A pinion is to be pressed on the shaft of a 6 mm coreless motor in a micro servo. From the motor's front face, the 0.8 mm shaft stands out 5.3, with a knurl of 0.84 from 0.7 to 1.95.

It drives a 33-tooth wheel: module 0.15, 20°, tip 5.15, centres 3.225, lying from 2.25 to 2.95. The ratio is 3.3, and the pinion's profile shift 0.35. The wheel overhangs the shaft side, so anything thicker than the teeth must end below 2.25.

Motor and pinion go in together, the pinion through a 3.2 hole in the deck. Stall torque is 0.85 mN·m, speed up to 33,000 rpm, reversing all the time. The pinion must neither slip nor split. We need 200,000 a year.

Ten teeth give the ratio, but at module 0.15 their roots have a radius of only 0.61. Around a 0.8 shaft that leaves 0.2 of plastic, too little to stretch over a knurl.

So grip and teeth are separated. A hub 2.3 across and 1.25 long covers the knurl with a bore of 0.79, 0.05 under its ridges, and has 0.75 of wall to hold the press. Under the teeth the bore opens to 0.85, only to slide over the shaft. A bore of 0.81 is too tight for that: one this small varies by 0.03 either way as moulded, and at 0.78 it stretches the thin roots by 0.02. At 0.85 it keeps 0.02 of play at worst, and still leaves 0.18 of plastic.

The hub ends at 1.95, which is 0.3 below the wheel, and passes the 3.2 hole with 0.45 all round. The teeth run from there to 3.3 and overlap the wheel by at least 0.3 at each end. The press still needs a stop, because the hub is only as long as the knurl: any deeper, and the knurl enters the thin part under the teeth. Even at 0.85, that bore can come out at 0.82, and the knurl then stretches it by 0.02. The hub's lower end must stop 0.7 to 0.8 from the motor's face, which keeps at least 0.2 between hub and wheel.

Tooth force is 0.85 / 0.75 = 1.1 N. Acetal carries that, adds little inertia and is moulded in one shot.

The part in OpenSCAD (millimetres):

```openscad
// Motor pinion. Only the thick hub grips the shaft's knurl; the bore is relieved under the teeth.
//
// z = 0 is the hub's lower end, 0.7 from the motor's front face; Z points away from the motor.

$fn = 96;
eps = 0.01;

// motor pinion to gear 1; tip diameters; the shift is the pinion's
MODULE = 0.15;
ANGLE = 20;
CENTRES = 3.225;
PINION = 10;
PINION_D = 1.92;
WHEEL_D = 5.15;
SHIFT = 0.35;

TIP_CLEAR = 0.04;
BORE_LEAD = 0.08;
PINION_HUB_D = 2.3;
PINION_HUB = 1.25;
PINION_FACE = 1.35;
PINION_GRIP = 0.01;
PINION_RELIEF = 0.05;  // still slides over the shaft when the bore is moulded 0.03 small
MOTOR_SHAFT_D = 0.8;

tip = PINION_D / 2;
root = CENTRES - WHEEL_D / 2 - TIP_CLEAR;
step = 360 / PINION;
base = MODULE * PINION / 2 * cos(ANGLE);
grip_r = (MOTOR_SHAFT_D - PINION_GRIP) / 2;
relief_r = (MOTOR_SHAFT_D + PINION_RELIEF) / 2;

function polar(radius, degrees) = radius * [cos(degrees), sin(degrees)];

function involute(angle) = tan(angle) * 180 / PI - angle;

function roll(radius) = acos(min(base / radius, 1));

function half_tooth(radius) =
    (90 + 2 * SHIFT * tan(ANGLE) * 180 / PI) / PINION + involute(ANGLE) - involute(roll(radius));

function arc_bottom(radius) =
    let (gap = step / 2 - half_tooth(radius), slope = roll(radius) + gap)
    radius * (cos(gap) - sin(gap) * (1 - sin(slope)) / cos(slope));

// The radius where the flanks meet the root arcs.
function foot_radius() =
    let (
        radii = [for (k = [0:99]) root + MODULE * k / 100],
        misses = [for (r = radii) abs(arc_bottom(r) - root)],
        best = min(misses)
    )
    [for (k = [0:99]) if (misses[k] == best) radii[k]][0];

// A spur gear's plan; one arc, tangent to both flanks, forms each root. A tooth stands at the angle first.
module involute_teeth(first) {
    flank_steps = 12;
    tip_steps = 4;
    root_steps = 16;

    foot = foot_radius();
    radii = [for (k = [0:flank_steps]) foot + (tip - foot) * k / flank_steps];
    tip_half = half_tooth(tip);

    // root arc: its centre's distance from the axis, its radius and half its sweep
    gap = step / 2 - half_tooth(foot);
    centre = (foot * foot - root * root) / (2 * (foot * cos(gap) - root));
    arc_r = centre - root;
    sweep = atan2(foot * sin(gap), centre - foot * cos(gap));

    polygon([
        for (n = [0:PINION - 1])
            let (at = first + n * step, mid = at + step / 2)
            each concat(
                [for (r = radii) polar(r, at - half_tooth(r))],
                [for (k = [1:tip_steps - 1]) polar(tip, at + tip_half * (2 * k / tip_steps - 1))],
                [for (k = [flank_steps:-1:0]) polar(radii[k], at + half_tooth(radii[k]))],
                [for (k = [1:root_steps - 1])
                    let (t = sweep * (2 * k / root_steps - 1))
                    polar(centre, mid) + polar(arc_r, mid + 180 - t)]
            )
    ]);
}

difference() {
    union() {
        cylinder(d = PINION_HUB_D, h = PINION_HUB);
        translate([0, 0, PINION_HUB - eps])
            linear_extrude(PINION_FACE + eps)
                involute_teeth(180);
    }

    // grip in the hub, relief under the teeth
    translate([0, 0, -eps])
        cylinder(r = grip_r, h = PINION_HUB + 2 * eps);
    translate([0, 0, PINION_HUB])
        cylinder(r = relief_r, h = PINION_FACE + eps);

    // lead-in for the shaft
    translate([0, 0, -eps])
        cylinder(r1 = grip_r + BORE_LEAD + eps, r2 = grip_r, h = BORE_LEAD + eps);
}
```
